- Purpose: one gearmotor drives a sliding door at both its edges through this shaft, so that the door can't skew. Two per robot, 6,000 a year.
- Datum: midway between two side sheets; x along the axis.
- Bearings: 8 × 16 × 5 mm, pressed into the sheets, inner faces at x ±165.1. The sheets' spacing varies by a few tenths.
- Pinions: pitch radius 15 mm, between x 170.1 and 183.6 at each end, D-bore 8.08 mm with its flat 3.04 mm from the axis. Their teeth must line up.
- Motor: at one end, a hollow output with a 9.57 mm bore from x 123 to 162.5 and an M4 set screw at x 127.5.
- Torque: 0.7 N m, shared by the pinions. Racks have 0.2 mm of backlash.
- Room: nothing beyond x ±188.
- Fitting: endways through the 16 mm bearing holes, before the bearings.

Twist matters more than strength here, since the far pinion must keep up with the near one. With half the torque over 304 mm, a 9.525 mm steel shaft twists by 0.0017 rad, or 0.03 mm at the rack: well inside the backlash.

That diameter is stock bar. It slides into the motor's bore as it comes and passes the bearing holes, so only the ends are turned, to 7.99 mm for the bearings. The material is stainless 303, which cuts freely and needs no plating on the journals.

The shoulders stand 0.25 mm short of the bearings, to allow for the sheets' spacing; the set screw fixes the shaft endways. Grooves outside the pinions take retaining clips, where no torque passes.

Three flats, 1 mm deep, are milled on the same side: one at each end for a pinion, and one under the set screw. This lines up the teeth at both ends.

The part in CadQuery (millimetres):

```python
"""Cross shaft. Along z, with its three flats toward +x."""

import cadquery as cq

SIDES = (-1, 1)
FRAME = 3.04
SHEET = 1.52
LEAD_IN = 0.5
FRAME_X = 166
FRAME_OUT = FRAME_X + FRAME
CARRIAGE_H = 10
CARRIER_X = FRAME_OUT + CARRIAGE_H  # inner face
CARRIER_OUT = CARRIER_X + SHEET
RACK_FLANGE = 3
SHAFT_D = 9.525
JOURNAL_D = 8
SHAFT_HALF = 186.5
FLAT_DEPTH = 1
BEARING_W = 5
BEARING_FLANGE = 1.1
END_FLOAT = 0.25  # at each shoulder and clip, for the spread of the bent frames; the set screw fixes the shaft
BEARING_X = FRAME_OUT + BEARING_FLANGE - BEARING_W
SHOULDER_X = BEARING_X - END_FLOAT
PINION_OUT = CARRIER_OUT + RACK_FLANGE
CLIP_X, CLIP_GROOVE_D, CLIP_GROOVE_W = PINION_OUT + END_FLOAT, 6, 0.8  # DIN 6799 size 6
PINION_FLAT_X = SHOULDER_X + BEARING_W
JOURNAL_PLAY = 0.01
SET_SCREW_X = 127.5
MOTOR_FLAT_L = 12


def flat(x, z0, z1):
    """The cutter for a flat at x, from z0 to z1."""
    return (
        cq.Workplane("XY", origin=(x, 0, min(z0, z1)))
        .box(SHAFT_D - x, 2 * SHAFT_D, abs(z1 - z0), centered=(False, True, False))
    )


shaft = (
    cq.Workplane("XY")
    .cylinder(2 * SHAFT_HALF, (JOURNAL_D - JOURNAL_PLAY) / 2)
    .edges("%CIRCLE")
    .chamfer(LEAD_IN)
    .union(cq.Workplane("XY").cylinder(2 * SHOULDER_X, SHAFT_D / 2))
)
for s in SIDES:
    groove = (
        cq.Workplane("XY", origin=(0, 0, min(s * CLIP_X, s * (CLIP_X + CLIP_GROOVE_W))))
        .circle(JOURNAL_D / 2)
        .circle(CLIP_GROOVE_D / 2)
        .extrude(CLIP_GROOVE_W)
    )
    shaft = shaft.cut(groove)
    shaft = shaft.cut(flat(JOURNAL_D / 2 - FLAT_DEPTH, s * PINION_FLAT_X, s * SHAFT_HALF))
shaft = shaft.cut(flat(SHAFT_D / 2 - FLAT_DEPTH, SET_SCREW_X - MOTOR_FLAT_L / 2, SET_SCREW_X + MOTOR_FLAT_L / 2))

result = shaft
```
